- Holds one side of a small camera on a post of a quadcopter's cage. One sits on the left post and one on the right.
- Datum: the post's axis. The post is 5 mm across, knurled, with 28 mm free between two decks.
- The camera's side face lies 3.5 mm inboard of that axis. An M2 × 4 screw enters it, ahead of the post, and needs 2 mm of thread in the camera.
- The camera is moved at least 10 mm in height by hand and must then stay put.
- A propeller circle of 63.5 mm radius is centred 63.6 mm outboard and 37.6 mm ahead of the post; keep 3 mm clear.
- Load: half of a 10 g camera at 112 m/s², about 0.6 N, and repeated crashes.
- Outdoors, wet.
- 2,000 a year. The available printers run rigid plastics only.

Something that slides by hand and then stays put can grip by stretch, which needs a soft material: TPU. At 2,000 a year it is moulded.

Two rings, 16 mm over both, keep the lug upright and leave 12 mm of travel. Their bore is 4.7 mm on the 5 mm post. They are cut flat on the camera's side, 3.35 mm from the axis; stretching brings that out to the 3.5 mm.

The lug is 5.5 mm thick and counterbored to leave 2 mm under the screw head, so an M2 × 4 screw has 2 mm left for the camera. The screw sits 5.5 mm from the axis and the nose ends at 8.6 mm, which leaves about 4.5 mm to the propeller.

The shape is symmetric top to bottom, so it serves the other side upside down. The mould parts through the post's axis with 1° of draft on the lug, and a loose pin forms the bore.

CAD program (FreeCAD, mm):

```python
"""Camera bracket. About its standoff: the lug points to +x, and the camera lies against its -y face. Upside down it serves the other side."""

import math
import FreeCAD as App
import Part
from FreeCAD import Vector

post_x = 13.5
lead_in = 0.3
post_d = 5
mould_draft = 1
stretch = 0.3  # the rings are drawn at their free size, and grip the standoffs by this much
ring_bore = post_d - stretch
camera_w = 20  # between the lugs, swung forward: micro FPV camera, 19 to 20 wide; its screws draw them in on a narrow one
camera_screw_d = 2.2  # for the camera's own side screws, M2 x 4 or 5
camera_head_d = 4.2
camera_grip = 2  # of lug under the screw's head
camera_screw_x = 5.5
bracket_h = 16
bracket_ring_d = 9.4
bracket_ring_h = 2.6
ring_land_d = 6
bracket_rim_h = 1.8
bracket_rim_r = 0.6
lug_face = post_x - (camera_w + stretch) / 2  # the stretched rings bring it out to the camera's width
lug_t = 5.5
lug_h = 15
lug_reach = 8.6
lug_r = 4.5
lug_back_x = 2
lug_root_x = 3.8
lug_edge_r = 0.5


def polar(r, angle):
    return Vector(r * math.cos(math.radians(angle)), 0, r * math.sin(math.radians(angle)))


def tangent_point(point, centre, r, side):
    """Where a line from the point touches the circle; side 1 is anticlockwise of the point, seen from the centre."""
    away = point - centre
    return centre + polar(r, math.degrees(math.atan2(away.z, away.x) + side * math.acos(r / away.Length)))


def lug_section(y):
    """The lug's outline at y, drawn in by the draft from its full size at y = 0."""
    inset = abs(y) * math.tan(math.radians(mould_draft))
    nose = Vector(lug_reach - lug_r, y, 0)
    root = Vector(lug_root_x, y, lug_h / 2)
    normal = (tangent_point(root, nose, lug_r, -1) - nose) * (1 / lug_r)  # of the slope from root to shoulder
    root = root - Vector(inset * (1 - normal.z) / normal.x, 0, inset)
    shoulder = nose + normal * (lug_r - inset)
    back = Vector(lug_back_x + inset, y, root.z)
    upper = [shoulder, root, back]
    lower = [Vector(p.x, p.y, -p.z) for p in reversed(upper)]
    outline = Part.makePolygon(upper + lower)
    arc = Part.Arc(lower[-1], Vector(lug_reach - inset, y, 0), shoulder)
    return Part.Wire(outline.Edges + [arc.toShape()])


def bracket_ring(z):
    """One ring about z, centred on the given height, with a rounded rim."""
    land_r, rim_r = ring_land_d / 2, bracket_ring_d / 2
    half_h = bracket_ring_h / 2
    turn = 90 - math.degrees(math.atan2(half_h - bracket_rim_h / 2, rim_r - land_r))  # from the rim to the slope
    centre = Vector(rim_r - bracket_rim_r, 0, bracket_rim_h / 2 - bracket_rim_r * math.tan(math.radians(turn / 2)))
    upper = [centre + polar(bracket_rim_r, angle) for angle in (turn, turn / 2, 0)]
    lower = [Vector(p.x, 0, -p.z) for p in reversed(upper)]
    outline = Part.makePolygon([lower[-1], Vector(land_r, 0, -half_h), Vector(0, 0, -half_h),
                                Vector(0, 0, half_h), Vector(land_r, 0, half_h), upper[0]])
    rim = [Part.Arc(*upper).toShape(), Part.LineSegment(upper[-1], lower[0]).toShape(), Part.Arc(*lower).toShape()]
    section = Part.Face(Part.Wire(outline.Edges + rim))
    return section.revolve(Vector(0, 0, 0), Vector(0, 0, 1), 360).translated(Vector(0, 0, z))


def bracket_body():
    """The camera bracket before its holes: two rings about z, and the lug, drafted both ways from y = 0."""
    ring_z = (bracket_h - bracket_ring_h) / 2
    # these are flush with the lug on the camera's side, so that it fits
    keep = Part.makeBox(2 * bracket_ring_d, 2 * bracket_ring_d, 2 * bracket_h, Vector(-bracket_ring_d, -lug_face, -bracket_h))
    rings = [bracket_ring(z).common(keep) for z in (ring_z, -ring_z)]

    front_y, back_y = -lug_face, lug_t - lug_face
    front = Part.makeLoft([lug_section(0), lug_section(front_y)], True, True)
    back = Part.makeLoft([lug_section(0), lug_section(back_y)], True, True)
    lug = front.fuse(back).removeSplitter()
    edges = [e for e in lug.Edges
             if min(abs(e.CenterOfMass.y - front_y), abs(e.CenterOfMass.y - back_y)) < 1e-4
             and e.CenterOfMass.x > lug_root_x]
    lug = lug.makeFillet(lug_edge_r, edges)
    return lug.multiFuse(rings).removeSplitter()


def ring_hole(height):
    """The bore of a soft ring from z = 0 up, with a lead-in at each end; it has no draft, because it grips."""
    r = ring_bore / 2
    lower = Part.makeCone(r + lead_in, r, lead_in)
    middle = Part.makeCylinder(r, height - 2 * lead_in, Vector(0, 0, lead_in))
    upper = Part.makeCone(r, r + lead_in, lead_in, Vector(0, 0, height - lead_in))
    return lower.multiFuse([middle, upper]).removeSplitter()


body, bore = bracket_body(), ring_hole(bracket_h)
bracket = body.cut(bore.translated(Vector(0, 0, -bracket_h / 2)))
screw = Part.makeCylinder(camera_screw_d / 2, 2 * lug_t, Vector(camera_screw_x, -lug_t, 0), Vector(0, 1, 0))
head = Part.makeCylinder(camera_head_d / 2, lug_t, Vector(camera_screw_x, camera_grip - lug_face, 0), Vector(0, 1, 0))
bracket = bracket.cut(screw).cut(head)

result = bracket.removeSplitter()
Part.show(result)
```
